This conductor takes 10 A from a breaker's upper cable clamp to its coil. Depth runs forward from the rail's front, height from its middle, sideways from the pole's middle.

- Clamp: screw axis at height 35.5 mm. A loose steel frame, 7.6 mm wide inside, pulls the cable against the bar's back with 2.8 kN. Its floor has 2.5 mm corner radii. A 6.4 mm pad presses on the front. Strands from 0.75 mm² must be held.
- The frame goes on turned a quarter, with 10.7 mm free.
- Case slots, 1.4 mm deep and centred at depth 14.5 mm: 6.2 mm wide at height 29.6 to 30.8 mm, 10.2 mm wide at 40.2 to 42.2 mm.
- Case ledge: height 27.1 mm, depth 15.1 to 26.1 mm.
- Coil lead: upright 1.6 mm wire, axis at depth 29.2 mm and 4.35 mm sideways, ending at height 24.7 mm.
- 3,000,000 a year.

Clamp and coil lead lie at different depths, so the bar is one copper strip with two right-angle bends. A progressive die embosses, cuts and bends it from 1.2 mm ETP copper, then it is tinned.

In the clamp the bar is 6 mm wide, with 0.8 mm free each side in the frame. That is 7.2 mm², or 1.4 A/mm² at 10 A. Its end widens to a 10 mm T-head, which sits in the case and still lets the turned frame pass.

A flat bar would catch on the frame's rounded corners about 0.67 mm short of the floor, too far to pinch a fine wire. Two embossed teeth, 0.7 mm high, reach the floor. They stand 2.4 mm either side of the screw axis.

The other end is also 10 mm wide, because the lead lies 4.35 mm off centre. It runs down to height 21 mm, which gives 3.7 mm of wire to braze.

The part in build123d (millimetres):

```python
"""Upper terminal bar. x is the depth with its sign reversed (forward is negative), y the height, z sideways."""

from build123d import *

TERMINAL_Y = 35.5
TEETH, TOOTH_W, TOOTH_L, TOOTH_H = (TERMINAL_Y - 2.4, TERMINAL_Y + 2.4), 2.8, 1.2, 0.7
COPPER_T = 1.2
BEND_R = 1
STRIP_W = 10
LUG_X = -27.8
BAR_W, BAR_X, BAR_Y, BAR_END, BAR_HEAD, BAR_NECK = 6, -14.5, 27.8, 42.1, 1.8, 3
UPPER_BAR = [(BAR_X, BAR_END), (BAR_X, BAR_Y), (LUG_X, BAR_Y), (LUG_X, 21)]


def strip(points, thickness, width):
    with BuildPart() as piece:
        with BuildLine() as middle:
            FilletPolyline(points, radius=BEND_R + thickness / 2)
        with BuildSketch(Plane(points[0], x_dir=(0, 0, 1), z_dir=Vector(points[1]) - Vector(points[0]))):
            Rectangle(width, thickness)
        sweep(path=middle.wire())
    return piece.part


points = UPPER_BAR

s = 1 if points[0][1] > 0 else -1
with BuildPart() as bar:
    add(strip(points, COPPER_T, STRIP_W))
    with Locations([(BAR_X, s * (BAR_END - BAR_HEAD - 8), side * (BAR_W / 2 + 2)) for side in (1, -1)]):
        Box(2 * BAR_NECK, 16, 4, mode=Mode.SUBTRACT)
    for face, mode in ((COPPER_T / 2, Mode.ADD), (-COPPER_T / 2, Mode.SUBTRACT)):
        with BuildSketch(Plane.YZ.offset(BAR_X + face)):
            with Locations([(s * y, 0) for y in TEETH]):
                Rectangle(TOOTH_L + 2 * TOOTH_H, TOOTH_W + 2 * TOOTH_H)
        extrude(amount=TOOTH_H, taper=45, mode=mode)

result = bar.part
```
